The body of a 100 × 25 mm caster wheel turns on a fixed, greased steel sleeve, 14 mm in diameter, and carries a soft tyre that is injected round it and must not creep or peel. Measured from the wheel's mid-plane, fixed guards close both sides: their flat inner faces are at 15.75 mm, and they dome inward to 10.6 mm at their 55 mm rim. The tyre's rubber should stay under 8 mm thick to cool quickly. The wheel carries 500 N at 4 km/h on short trips, with 150 N sideways at the floor at worst, between -10 and +40 °C. Cost matters, at 200,000 a year.

Polypropylene is cheap, slides on greased steel and fuses to a thermoplastic rubber. The hub is 30.8 mm long, which leaves 0.7 mm of float between the guards. Its bore is moulded at 14.2 mm in the middle; half a degree of draft opens it to 14.47 mm at the mouths.

A 2.4 mm web joins hub and rim. Twelve ribs, 1.8 mm thick and 18 mm across the wheel, brace it against the side push, and clear the guards by 1.6 mm with the wheel centred. Estimated stress there is 24 MPa against a yield near 30 MPa, so this needs testing, above all when warm.

The rim is a channel, not a lump, so its walls stay near 3 mm. Flanges of 74 mm hold the tyre sideways, two fins of 88 mm thin the rubber, and four cross keys stop creep. Two side jaws in the mould form the channel. The recess is 60 mm wide, 2.5 mm clear of each guard's rim.

The part in CadQuery (millimetres):

```python
"""Wheel core. Origin: the wheel's middle, with the axle along z."""

from math import hypot, radians, tan
import cadquery as cq

FORK_T = 2
FORK_W = 37
WHEEL_W = 25
RIM_D, RECESS_D, RECESS_EDGE_R = 74, 60, 1.5
MARK_D, MARK_H, MARK_AT, MARK_ANGLE = 3, 0.2, 34.5, 17  # round moulding mark on the rim
WALL, WEB_T, DRAFT = 3, 2.4, 1
RIBS, RIB_T, RIB_H, RIB_R = 12, 1.8, 9, 0.6  # the ribs take a side push at the floor
FIN_D, FIN_T, FIN_GAP = 88, 2.8, 5.6  # two fins on the rim carry the tread, and keep the rubber thin
KEYS, KEY_H = 4, 3.5  # cross keys stop the tyre creeping round
BORE_PLAY, BORE_DRAFT, HUB_FLOAT = 0.2, 0.5, 0.7  # the bore is moulded to size, narrowest in the middle
GUARD_T = 0.5
SLEEVE_D = 14
LEG_PLAY = 0.5  # the caster's fork is this much wider inside than the wheel with its guards, until the axle's nut draws it shut
SET_W = FORK_W - 2 * FORK_T - LEG_PLAY
SLEEVE_L = SET_W - 2 * GUARD_T
HUB_L = SLEEVE_L - HUB_FLOAT
BORE_D = SLEEVE_D + BORE_PLAY


def keyed_rim():
    """The core's rim: a channel that locks the tyre between its two flanges, with fins and cross keys on its floor."""
    floor, lean = RECESS_D / 2 + WALL, WHEEL_W / 2 * tan(radians(DRAFT))
    fin_lean = (FIN_D / 2 - floor) * tan(radians(DRAFT))
    fin_low, fin_high = FIN_GAP / 2, FIN_GAP / 2 + FIN_T
    key = (
        cq.Workplane("YZ", origin=(floor - 1, 0, 0))
        .rect(WEB_T, WHEEL_W - WALL - 1)
        .extrude(KEY_H + 1, taper=DRAFT)
    )
    section = (
        cq.Sketch()
        .polygon([
            (RECESS_D / 2 - lean, 0), (floor, 0),  # floor of the channel
            (floor, fin_low), (FIN_D / 2, fin_low + fin_lean),
            (FIN_D / 2, fin_high - fin_lean), (floor, fin_high),
            (floor, WHEEL_W / 2 - WALL), (RIM_D / 2, WHEEL_W / 2 - WALL + lean),
            (RIM_D / 2, WHEEL_W / 2), (RECESS_D / 2, WHEEL_W / 2),
            (RECESS_D / 2 - lean, 0),
        ])
        # both ends of the fin, and the foot of the flange
        .vertices(cq.selectors.BoxSelector(
            (floor - 1, 1, -1), (FIN_D / 2 + 1, WHEEL_W / 2 - WALL + 0.1, 1)))
        .fillet(RIB_R)
        .reset()
        .vertices(cq.selectors.NearestToPointSelector((RECESS_D / 2, WHEEL_W / 2, 0)))
        .fillet(RECESS_EDGE_R)
        .reset()
    )
    rim = (
        cq.Workplane("XZ")
        .placeSketch(section)
        .revolve(360, (0, 0, 0), (0, 1, 0))
        .mirror("XY", union=True)
    )
    for i in range(KEYS):
        rim = rim.union(key.rotate((0, 0, 0), (0, 0, 1), i * 360 / KEYS))
    return rim


def is_pocket_edge(edge):
    """Whether an edge bounds a pocket's floor or stands in one of its corners."""
    start, end = edge.startPoint(), edge.endPoint()
    return (
        1 < abs(edge.Center().z) < RIB_H - 1
        and max(abs(start.z), abs(end.z)) < RIB_H + 0.1
        and hypot(start.x, start.y) < RECESS_D / 2 + 1
    )


hub_r, lean = BORE_D / 2 + WALL, HUB_L / 2 * tan(radians(DRAFT))

# hub and web
core = (
    cq.Workplane("XZ")
    .polyline([
        (BORE_D / 2, 0), (RECESS_D / 2, 0), (RECESS_D / 2, WEB_T / 2), (hub_r, WEB_T / 2),
        (hub_r - lean, HUB_L / 2), (BORE_D / 2 + HUB_L / 2 * tan(radians(BORE_DRAFT)), HUB_L / 2),
    ])
    .close()
    .revolve(360, (0, 0, 0), (0, 1, 0))
    .mirror("XY", union=True)
    .union(keyed_rim())
)

# ribs
ribs = (
    cq.Workplane("XY")
    .polarArray((hub_r + RECESS_D / 2) / 2, 180 / RIBS, 360, RIBS)
    .rect(RECESS_D / 2 - hub_r + WALL, RIB_T)
    .extrude(RIB_H, both=True, taper=DRAFT)
)
core = core.union(ribs)
core = core.edges().filter(is_pocket_edge).fillet(RIB_R)

mark = (
    cq.Workplane("XY", origin=(0, 0, WHEEL_W / 2))
    .polarArray(MARK_AT, MARK_ANGLE, 360, 1)
    .circle(MARK_D / 2)
    .extrude(-MARK_H)
)

result = core.cut(mark)
```
